When a mobile robot parks on its charger, sprung contacts rise from the floor and press on two pads under its body; this part is one pad, and it carries 98 A. It lies in a plastic skid block, in a seat 30.4 x 44.4 mm with 5.2 mm corner radii and 8.5 mm deep. A copper ferrule, 15.8 mm across, stands on its back in the middle of the seat, and an M8 screw through the ferrule's 9 mm bore clamps the two. Nothing may stand out past the skid's face, which can meet objects on the floor. Indoor, dry; 800 a year.

Copper carries the current with little heat, and 10 µm of silver keeps the copper of both the wiped face and the clamped back from oxidising. Silver tarnishes slowly itself, but the dock's contacts wipe through that thin, soft film. The pad is milled from bar.

At 30 x 44 mm it has 0.2 mm of play all round in its seat, and at 8 mm thick its face lies 0.5 mm below the skid's. So the plastic meets whatever lies on the floor, and the dock's contacts reach in to the pad.

The M8 screw enters from the face. A countersink 17.9 mm wide takes its head flush, and is 4.5 mm deep, which leaves 3.5 mm of copper behind it. Lengthwise, 11 mm of flat face remains at each end for the dock's contacts. A 2 mm chamfer round the face takes away the sharp edge that they could catch on.

The part in CadQuery (millimetres):

```python
"""Dock contact, drawn with its face up and its back on z = 0; on the robot the face looks down."""

import cadquery as cq

CLEAR = {3: 3.4, 4: 4.5, 5: 5.5, 6: 6.6, 8: 9.0, 10: 10.5}
SUNK = 2.24  # ISO 10642 head, in diameters
CONTACT_W = 30
CONTACT_L = 44
CONTACT_T = 8
CONTACT_R = 5
CONTACT_EDGE = 2


contact = (
    cq.Workplane("XY")
    .rect(CONTACT_W, CONTACT_L)
    .extrude(CONTACT_T)
    .edges("|Z")
    .fillet(CONTACT_R)
    .faces(">Z")
    .edges()
    .chamfer(CONTACT_EDGE)
    .faces(">Z")
    .workplane(origin=(0, 0, 0))
    .cskHole(CLEAR[8], SUNK * 8, 90)
)

result = contact
```
